Each arm of a toy quadcopter shines a light downward, so that the pilot can tell which way it points. This part closes the opening and lets the light out.
- Datum: the arm's flat underside. The arm's wall is 0.7 mm thick, with a round-ended window of 10 x 4.2 mm.
- A light board lies level inside, its lower face 5.1 mm above the datum, with its lamps hanging from that face over the window.
- The board is fixed after this part, and can press on it.
- A post on each side of the window, along the arm, leaves 14 mm between them.
- It must lie flush outside, and must not fall out or be pushed in.
- 400,000 a year.

The board can do the holding, so the lens needs no fastening of its own. It is a small cup in polycarbonate, which passes light and stands knocks. Its nose, 9.8 x 4.0 mm, fills the window with 0.1 mm of play all round and ends flush with the arm.

Above the wall it steps out to 12.0 x 6.2 mm, a 1 mm ledge that cannot pass the window. The rim then rises to 5.1 mm, where the board presses it down. At 12 mm long it still clears the posts.

The hollow, 9.6 x 3.8 mm, leaves room for the lamps. Side walls are 1.2 mm thick and the window itself is 1.9 mm. The sides lean slightly, so that the cup leaves its mould.

CAD program (CadQuery, mm):

```python
"""Light lens. z = 0 lies flush with the arm's underside; the light board bears on its rim."""

import cadquery as cq

WALL = 0.7
BORE_DRAFT = 0.6
POD_Z = 83.5
LIGHT_WINDOW = (10, 4.2)
LENS_WALL = 1.2
LIGHT_BOARD_Z = 88.6


def slot_pin(size, z0, z1, draft=0.0):
    return cq.Workplane("XY").workplane(offset=z0).slot2D(*size).extrude(z1 - z0, taper=-draft)


length, width = LIGHT_WINDOW
lens = (
    slot_pin((length - 0.2, width - 0.2), 0, WALL)
    .union(slot_pin((length + 2 * LENS_WALL - 0.4, width + 2 * LENS_WALL - 0.4), WALL, LIGHT_BOARD_Z - POD_Z, BORE_DRAFT))
    .cut(slot_pin((length - 0.4, width - 0.4), WALL + LENS_WALL, LIGHT_BOARD_Z - POD_Z + 1, BORE_DRAFT))
)

result = lens
```
